Two folding blades are carried by this hub piece of a drone's propeller, on pivots 60 mm apart. It sits on a motor bell with four M3 threads on an 18 mm circle, at 45° to the line of the pivots, and is centred by a 9.96 mm shaft head standing 2 mm high. Each blade root is 4 mm thick and 17 mm wide with a 6.2 mm bore, and lies between two 0.2 mm friction washers under a flat strap. An M3 bolt and nut clamp the stack. At 6,300 rpm a blade pulls outwards with about 950 N. It can fold to either side, to 7° inwards of square to the pivot line, where it must meet a rubber O-ring of 4 mm bore and 3 mm cord. Production is 1,800 a year, for outdoor use.

The blade's pull sets the material. It acts 3.7 mm above the middle of a 3 mm bar, which bends it with 3.5 N m. At the inner edge of a pivot post the bar is about 14 mm wide, and bending and pull together give about 190 MPa, leaving out any help from the strap. I take aluminium 7075-T6 and mill it from bar, with pivots and pegs in one piece.

Each pivot is a 6 mm post with a 3.2 mm hole for the bolt. It stands 4.1 mm high, while blade and washers take 4.4 mm. The bolt therefore clamps the blade and sets its friction, not the post.

Four pegs of 4.4 mm hold the O-rings, stretched by a tenth. They stand 13.5 mm from the folded blade's centre line: 8.5 mm of root and 5 mm of ring. The bar is widest in the middle, 28 mm, round the 10 mm centring bore and the four motor screws, and narrows to 12 mm ends.

The part in build123d (millimetres):

```python
"""Propeller bar."""

import math
from build123d import *

def sin(angle):
    return math.sin(math.radians(angle))


def cos(angle):
    return math.cos(math.radians(angle))


def polar(radius, angle):
    return radius * cos(angle), radius * sin(angle)


def turned(point, angle):
    x, y, *rest = point
    return x * cos(angle) - y * sin(angle), x * sin(angle) + y * cos(angle), *rest


def four(x, y):
    return [(x, y), (-x, y), (-x, -y), (x, -y)]


def ring(diameter, first=0):
    return [polar(diameter / 2, first + 90 * i) for i in range(4)]


def heading(a, b):
    return math.degrees(math.atan2(b[1] - a[1], b[0] - a[0]))


CLEAR = {2: 2.2, 2.5: 2.7, 3: 3.2}  # ISO 273 fine
SHAFT_HEAD = (10, 2)
PIVOT_SPAN = 60
BAR_T = 3
BAR_END_R = 6
BAR_WAIST = (7.5, 6.5)
PROP_SCREWS = ring(18, 45)
BLADE_ROOT_R = 8.5
PIVOT_D = 6
PEG_D = 4.4
PEG_H = 4.1
BLADE_TOE = 7
BUMPER_BORE = 4
BUMPER_CORD = 3
BUMPER = turned((-8, -BLADE_ROOT_R - BUMPER_BORE / 2 - BUMPER_CORD), BLADE_TOE)
PEGS = four(BUMPER[0], PIVOT_SPAN / 2 + BUMPER[1])
HIGH = (Align.CENTER, Align.CENTER, Align.MAX)


def belt(*circles):
    """The face inside a band led anticlockwise round circles (x, y, r); a negative r is a hollow."""
    ways = [heading(a, b) - math.degrees(math.acos((a[2] - b[2]) / math.dist(a[:2], b[:2]))) for a, b in zip(circles, circles[1:] + circles[:1])]
    on = lambda circle, way: Vector(*circle[:2]) + Vector(*polar(circle[2], way))
    edges = []
    for i, circle in enumerate(circles):
        before, after, following = ways[i - 1], ways[i], circles[(i + 1) % len(circles)]
        sweep = (after - before) % 360 if circle[2] > 0 else -((before - after) % 360)
        if circle[2]:
            edges.append(Edge.make_three_point_arc(on(circle, before), on(circle, before + sweep / 2), on(circle, after)))
        edges.append(Edge.make_line(on(circle, after), on(following, after)))
    return Face(Wire(edges))


def level(z, down=False):
    """A plane across the piece whose holes run down from z, or up from it."""
    return Plane((0, 0, z), (1, 0, 0), (0, 0, -1 if down else 1))


def holes(plane, points, d, depth, mouth=0):
    with Locations(plane), Locations(*points):
        Cylinder(d / 2, depth, align=HIGH, mode=Mode.SUBTRACT)
        if mouth:
            Cone(d / 2, mouth / 2, (mouth - d) / 2, align=HIGH, mode=Mode.SUBTRACT)


PIVOTS = [(0, PIVOT_SPAN / 2), (0, -PIVOT_SPAN / 2)]


def bar_outline():
    x, r = BAR_WAIST
    return belt((x, 0, r), (*PIVOTS[0], BAR_END_R), (-x, 0, r), (*PIVOTS[1], BAR_END_R))


with BuildPart() as bar:
    extrude(bar_outline(), BAR_T)
    with BuildSketch(level(BAR_T)):
        with Locations(*PIVOTS):
            Circle(PIVOT_D / 2)
        with Locations(*PEGS):
            Circle(PEG_D / 2)
    extrude(amount=PEG_H)
    holes(level(BAR_T + PEG_H), PIVOTS + PROP_SCREWS, CLEAR[3], BAR_T + PEG_H)
    holes(level(BAR_T), [(0, 0)], SHAFT_HEAD[0], BAR_T)

result = bar.part
```
